Two levers in each gripper turn the piston's vertical stroke into jaw travel; 3,000 a year. Datum: the pivot axis, a fixed 4 mm pin; "in" is toward the piston.

- The lever swings in a slot 5 mm wide. Its floor is 6 below the pivot, but open at the piston rod's 9 mm bore.
- Jaw pin: 3.5 mm in diameter, moving level at 13.5 above the pivot, from 3 outside to 4 inside.
- Piston rod: 8 mm in diameter at the window, axis 17.25 in, stroke 8.1, which takes the window's middle from 3.5 above the pivot to 4.6 below as the pin moves in. It drives through a window 6 wide and 4 high with 1.3 mm corner radii, shared with an opposite lever, so stay on this side of the axis.
- The jaw's underside is 6.2 above the pivot. Its pocket for the lever is centred on the pin, 17.2 long over its round ends, 5.4 wide and reaches up to 17.2.
- The piston loads the lever with up to 196 N up and 171 N down.
- Play at each contact about 0.01 mm; greased, no bushes.

Both strokes are given, so the inner arm follows: 8.1 / (sin 12.5° + sin 16.5°) = 16.2 mm. Its end is a crowned nose, 3.99 mm high, that rolls and slides in the window. It is thinned from 4.9 to 3.2 mm, because the window's corners leave only 3.4 mm of flat.

Sliding contacts without bushes need hard faces on a tough core: 16MnCr5, laser-cut as a blank, milled, case-hardened, then ground on sides, bore and fork. The fork's flanks run out into a 3.7 mm relief hole below the pin's lowest place, so the wheel can pass.

The arm tapers from a 5 mm radius hub. Just behind the nose it is about 2.4 mm deep, and 196 N bends it to roughly 170 MPa. The back of the fork is hollowed to clear the jaw's pocket when closed.

CAD program (FreeCAD, mm):

```python
"""Lever."""

import math
import FreeCAD as App
import Part
from FreeCAD import Vector

STROKE = 7                                  # of each jaw
PISTON_STROKE = 8.1
EDGE = 0.3                                  # edge break and lead-in
SLOT_W = 5
PIN_D = 4
JAW_PIN_D = 3.5
FORK_ARM, FORK_OUT = 13.5, 3                # the open jaw's pin lies so far above and outside the pivot
OPEN_ANGLE = math.degrees(math.atan(FORK_OUT / FORK_ARM))
CLOSED_ANGLE = math.degrees(math.atan((FORK_OUT - STROKE) / FORK_ARM))
NOSE_ARM = PISTON_STROKE / (math.sin(math.radians(OPEN_ANGLE)) - math.sin(math.radians(CLOSED_ANGLE)))
LINK_PLAY = 0.01                            # in window and fork, both ground; with the pivot's, a free jaw floats 0.02 each way
LEVER_T, HUB_R, ARM_TAPER = SLOT_W - 0.1, 5, 16.5
LEVER_BORE = PIN_D + 0.015                  # about 0.01 over the m6 pin
NOSE_D, NOSE_TIP, NECK_R = 4 - LINK_PLAY, 0.8, 1.5  # milled round, for want of wire EDM; the window is ground to suit
NOSE_T, NOSE_L, NOSE_STEP_R = 3.2, 4, 0.5   # thinned to clear the round corners of the rod's window
CROOK_RUN, BACK_RUN = 5, 3                  # straight edges from the hub
BACK_LEAN = 10                              # the hollow back clears the closed jaw's pocket
FORK_W, FORK_FOOT, FORK_TOP, FORK_R = 10, 9, 16, 2.5
FORK_GAP, FORK_LEAD = JAW_PIN_D + LINK_PLAY, 0.5
FORK_ROOT, FORK_RELIEF_D = FORK_ARM - 1.3, 3.7  # the ground flanks run out into it, below the pin's lowest place


def direction(angle):
    """The unit vector at an angle from +x towards +z."""
    return Vector(math.cos(math.radians(angle)), 0, math.sin(math.radians(angle)))


def flipped(p):
    """The point mirrored across the x axis, in the XZ plane."""
    return Vector(p.x, 0, -p.z)


def polyline(*points):
    return [Part.LineSegment(a, b).toShape() for a, b in zip(points, points[1:])]


def arc(start, middle, end):
    return Part.Arc(start, middle, end).toShape()


def tangent_arc(start, end, tangent):
    """An arc that leaves its start along the unit tangent."""
    chord = end - start
    bisector = tangent + chord * (1 / chord.Length)
    return arc(start, start + bisector * (chord.Length ** 2 / 2 / bisector.dot(chord)), end)


def lever_outline(stock=0):
    """With stock: as milled, before the fork is ground."""
    up_arm, arm_normal = direction(ARM_TAPER), direction(90 + ARM_TAPER)
    hub_top = arm_normal * HUB_R
    crook = hub_top - up_arm * CROOK_RUN
    hub_back, up_back = direction(BACK_LEAN) * HUB_R, direction(90 + BACK_LEAN)
    waist = hub_back + up_back * BACK_RUN

    # Crowned nose
    nose_r = NOSE_D / 2
    nose = Vector(-NOSE_ARM, 0, 0)
    rise = HUB_R + NECK_R - nose.dot(arm_normal)
    run = math.sqrt((nose_r + NECK_R) ** 2 - rise ** 2)
    neck_centre = nose + arm_normal * rise + up_arm * run
    neck = neck_centre - arm_normal * NECK_R
    crown = nose + (neck_centre - nose) * (nose_r / (nose_r + NECK_R))
    to_middle = neck + crown - neck_centre * 2
    neck_middle = neck_centre + to_middle * (NECK_R / to_middle.Length)
    nose_top = nose + Vector(0, 0, nose_r)
    tip = nose + Vector(-NOSE_TIP, 0, math.sqrt(nose_r ** 2 - NOSE_TIP ** 2))

    edges = polyline(crook, neck)
    edges += [arc(neck, neck_middle, crown), arc(crown, nose_top, tip)]
    edges += polyline(tip, flipped(tip))
    edges += [arc(flipped(tip), flipped(nose_top), flipped(crown)),
              arc(flipped(crown), flipped(neck_middle), flipped(neck))]
    edges += polyline(flipped(neck), flipped(hub_top))
    edges.append(arc(flipped(hub_top), Vector(0, 0, -HUB_R), hub_back))
    edges += polyline(hub_back, waist)

    # Fork
    half_w, half_gap = FORK_W / 2, FORK_GAP / 2 - stock
    lead = FORK_LEAD + stock
    shoulder = FORK_TOP - FORK_R
    round_x, round_z = half_w - FORK_R * (1 - math.sqrt(0.5)), shoulder + FORK_R * math.sqrt(0.5)
    relief_z = FORK_ROOT + math.sqrt((FORK_RELIEF_D / 2) ** 2 - half_gap ** 2)
    edges.append(tangent_arc(waist, Vector(half_w, 0, FORK_FOOT), up_back))
    edges += polyline(Vector(half_w, 0, FORK_FOOT), Vector(half_w, 0, shoulder))
    edges.append(arc(Vector(half_w, 0, shoulder), Vector(round_x, 0, round_z), Vector(half_w - FORK_R, 0, FORK_TOP)))
    edges += polyline(Vector(half_w - FORK_R, 0, FORK_TOP),
                      Vector(half_gap + lead, 0, FORK_TOP),
                      Vector(half_gap, 0, FORK_TOP - lead),
                      Vector(half_gap, 0, relief_z))
    edges.append(arc(Vector(half_gap, 0, relief_z),
                     Vector(0, 0, FORK_ROOT - FORK_RELIEF_D / 2),
                     Vector(-half_gap, 0, relief_z)))
    edges += polyline(Vector(-half_gap, 0, relief_z),
                      Vector(-half_gap, 0, FORK_TOP - lead),
                      Vector(-half_gap - lead, 0, FORK_TOP),
                      Vector(FORK_R - half_w, 0, FORK_TOP))
    edges.append(arc(Vector(FORK_R - half_w, 0, FORK_TOP), Vector(-round_x, 0, round_z), Vector(-half_w, 0, shoulder)))
    edges += polyline(Vector(-half_w, 0, shoulder), Vector(-half_w, 0, FORK_FOOT))
    edges.append(tangent_arc(crook, Vector(-half_w, 0, FORK_FOOT), up_arm))
    return Part.Face(Part.Wire(edges))


outline = lever_outline()
lever = outline.translated(Vector(0, -LEVER_T / 2, 0)).extrude(Vector(0, LEVER_T, 0))

# Bore with a lead-in at each end
lever = lever.cut(Part.makeCylinder(LEVER_BORE / 2, LEVER_T, Vector(0, -LEVER_T / 2, 0), Vector(0, 1, 0)))
for way in (1, -1):
    lever = lever.cut(Part.makeCone(LEVER_BORE / 2 + EDGE, LEVER_BORE / 2, EDGE,
                                    Vector(0, way * LEVER_T / 2, 0), Vector(0, -way, 0)))

# Thinned nose
for y in (NOSE_T / 2, -NOSE_T / 2 - LEVER_T):
    step = Part.makeBox(2 * NOSE_L, LEVER_T, 2 * HUB_R, Vector(-NOSE_ARM - NOSE_L, y, -HUB_R))
    step = step.makeFillet(NOSE_STEP_R, [e for e in step.Edges if e.BoundBox.ZLength > HUB_R])
    lever = lever.cut(step)

result = lever
Part.show(result)
```
